- Closes a round opening of 30 mm over a motor in a robot's wrist.
- The opening is in the middle of a flat milled pad, 46 mm square, with four M3 threads on a 32 mm square.
- It must keep out glass dust and come off with one hand tool.
- It carries no load and shouldn't stand beyond the pad's edges.
- Painted surroundings, indoors.
- 400 a year.

A flat lid is enough, as the pad is already milled. I cut it 42 mm square with 4 mm corners, so it stays 2 mm inside the pad on every side.

The sheet is 2 mm DC01. Round the 30 mm opening there is a land of at least 6 mm to the lid's edge, which takes a bead of liquid gasket, and the four 3.4 mm screw holes lie in the corners, outside the bead. M3 x 8 button screws hold it and need one hexagon key. Laser cutting gives the outline and holes in one go. The lid is then painted like the casting under it.

CAD program (CadQuery, mm):

```python
"""Fork lid."""

import cadquery as cq

CLEAR = {3: 3.4, 4: 4.5, 5: 5.5, 6: 6.6, 8: 9, 10: 11, 16: 18}
FORK_LID_W = 42
FORK_LID_T = 2
FORK_LID_SCREWS = 32


result = (
    cq.Workplane("XY")
    .rect(FORK_LID_W, FORK_LID_W)
    .extrude(FORK_LID_T)
    .edges("|Z")
    .fillet(4)
    .cut(
        cq.Workplane("XY")
        .rarray(FORK_LID_SCREWS, FORK_LID_SCREWS, 2, 2)
        .circle(CLEAR[3] / 2)
        .extrude(FORK_LID_T)
    )
)
```
